The two wrist motors of a robot are plugged in inside its forearm, so that a fitter can change one without drawing new cables. This part carries the sockets and the clip for the cables that feed them.

Datum: midway between two M4 threads, 55 mm apart across the forearm, in two flat ledges; x runs forward.
- Ledges: x from −5 to +7, beginning 22.5 mm either side of the middle.
- Room: x from −7 to +29, and 34 mm to either side.
- Sockets: two of 12 × 8 mm and two of 13 × 6 mm, each with a rim 1 mm wider all round. They snap into sheet of 1.5 mm.
- The feed cables pass behind at x = −1 on the middle line. Their clip's eye is 14 mm from its screw, which goes into a pressed-in M4 standoff with a 7.1 mm shank.
- Load: a hand pushing plugs in.
- Enclosed and dry. 300 a year.

The sockets ask for 1.5 mm sheet, and that settles most of it: DC01, laser cut flat and zinc plated. The outline is 35 × 66 mm with 4 mm corners, half a millimetre or more inside the room at each edge.

Two 4.5 mm holes, 55 mm apart, fix it to the ledges. The sockets stand in one row at x = 19, ahead of the ledges, so their backs are free for the cables. At 12 mm pitch the large and small ones alternate, which pairs one of each for each motor. Their rims keep 3 mm apart, and 4.8 mm of sheet remain between the openings. Each opening is 0.2 mm larger than its socket. The price is that plugs are pushed in beyond the ledges, so the sheet gives a little.

The standoff's hole is at x = 1.5, 13.8 mm off the middle line. From there the clip, turned 10° on its screw, reaches back and has its eye right on the cables, which pass through it at that slight slant. The hole is drilled and reamed in a jig, since a press fit needs a truer hole than the laser leaves. Its centre is 8 mm from the sheet's rear edge, which is about what a pressed-in M4 standoff wants. Straight across from the cables, at x = −1, it would have only 5.5 mm, and the room gives no more than another half millimetre; the edge would bulge and the standoff sit less firmly.

The model, in CadQuery:

```python
"""Plug plate. The brief's datum is at x = 265, y = 0 here. The plugs enter from the face at z = 0; the other face lies on the ledges."""

import math
import cadquery as cq

CLEAR = {3: 3.4, 4: 4.5, 5: 5.5, 6: 6.6, 8: 9, 10: 11, 12: 14}

SHEET = 1.52
CLIP_REACH = 14

JACK_PLATE = (35, 66)
JACK_PLATE_X = 276
JACK_PLATE_SCREWS = [(265, -27.5), (265, 27.5)]
POWER_JACK = (12, 8)
SIGNAL_JACK = (13, 6)
JACK_X = 284
# A panel connector: its height on the plug plate, and its section.
JACKS = {"J5 power": (-18, POWER_JACK), "J5 encoder": (-6, SIGNAL_JACK), "J6 power": (6, POWER_JACK), "J6 encoder": (18, SIGNAL_JACK)}
JACK_POST = (266.5, -math.sqrt(CLIP_REACH ** 2 - 2.5 ** 2))  # 8 mm from the rear edge; the clip is turned to bring its eye to x = 264, y = 0
JACK_POST_D = 7.1


plate = (
    cq.Workplane("XY", origin=(JACK_PLATE_X, 0, 0))
    .rect(*JACK_PLATE)
    .extrude(SHEET)
    .edges("|Z")
    .fillet(4)
)

for z, (width, height) in JACKS.values():
    opening = (
        cq.Workplane("XY", origin=(JACK_X, z, 0))
        .rect(width + 0.2, height + 0.2)
        .extrude(SHEET)
        .edges("|Z")
        .fillet(0.3)
    )
    plate = plate.cut(opening)

plate = (
    plate.faces(">Z").workplane(origin=(0, 0, 0))
    .pushPoints(JACK_PLATE_SCREWS)
    .hole(CLEAR[4])
    .faces(">Z").workplane(origin=(0, 0, 0))
    .pushPoints([JACK_POST])
    .hole(JACK_POST_D)
)

result = plate
```
